A carrier's gearbox is screwed to brackets on a welded frame, one joint a side. The gap at each joint is 1 mm by design, but welding can change it by 0.5 mm either way. This part fills it, and so sets the sprocket in line with the wheels.

Joint face, measured from the sprocket's axis: from 50 to 127 mm behind it and 34 mm up and down, with the rear corners rounded.
- Six M12 screws at 62, 88 and 114 mm, 22 mm above and below; each clamps with about 45 kN.
- Two 16 mm dowels at 62 and 114 mm, on the axis's level. They carry the track's pull between ear and bracket, and must not bear on this part.

Mud and water reach the joint. The fitter measures the gap and has no machine at hand.

The fitter needs the right thickness from a shelf, so this is a flat plate kept in steps from 0.5 to 1.5 mm, with 1 mm as the normal one. Laser cutting makes every thickness from one drawing. Galvanised sheet comes in these gauges and resists the wet.

It covers the whole joint face, 77 × 68 mm, so the screws clamp flat metal everywhere and can't bend the ear. Six screws at 45 kN make 270 kN. On the roughly 3,770 mm² left between the holes that is 72 MPa, which soft sheet stands.

The screw holes are 13 mm. The dowel holes are 19 mm, 1.5 mm clear all round while the shim lies centred. But it hangs on the screws, whose holes let it drop by 0.5 mm or a little more, and the ear can sit as far off the other way. Together that is 1 mm or a little more. Holes of 17 mm would be only 0.5 mm clear, and the reamer and the dowels would touch the thin sheet. With 19 mm they touch only the ear and the bracket.

CAD program (build123d, mm):

```python
"""Gearbox shim. Chosen from 0.5 to 1.5 thick: it takes up the weldment's error, and lines the sprocket up with the wheels."""

from build123d import *

EAR_BOLTS, EAR_HOLE, SHIM_T = [(x, z) for x in (62, 88, 114) for z in (-22, 22)], 13, 1
EAR_DOWELS, DOWEL = [(62, 0), (114, 0)], (16, 30)  # they carry the track's pull
EAR_H = 34
EAR_PAD_X = 50
EAR_L = 127


def R(size):
    return fillet, size


def outline(*corners, plane=Plane.XY):
    """A polygon whose corners may carry a radius R(...)."""
    points = [c[:2] for c in corners]
    if sum(a[0] * b[1] - b[0] * a[1] for a, b in zip(points, points[1:] + points[:1])) < 0:
        points.reverse()
    with BuildSketch(plane) as sketch:
        Polygon(*points, align=None)
        for x, y, (ease, size) in (c for c in corners if len(c) == 3):
            ease(sketch.vertices().sort_by_distance((x, y, 0))[0], size)
    return sketch.sketch


def ear_outline(x0, z):
    return outline((x0, -EAR_H), (EAR_L - 1, -EAR_H, R(14)), (EAR_L, -8), (EAR_L, 8), (EAR_L - 1, EAR_H, R(14)), (x0, EAR_H), plane=Plane.XY.offset(z))


with BuildPart() as shim:
    extrude(ear_outline(EAR_PAD_X, 0), SHIM_T)
    with Locations(*EAR_BOLTS):
        Hole(EAR_HOLE / 2)
    with Locations(*EAR_DOWELS):
        Hole(DOWEL[0] / 2 + 1.5)  # clear of reamer and dowels, even when the shim hangs on its screws

result = shim.part
```
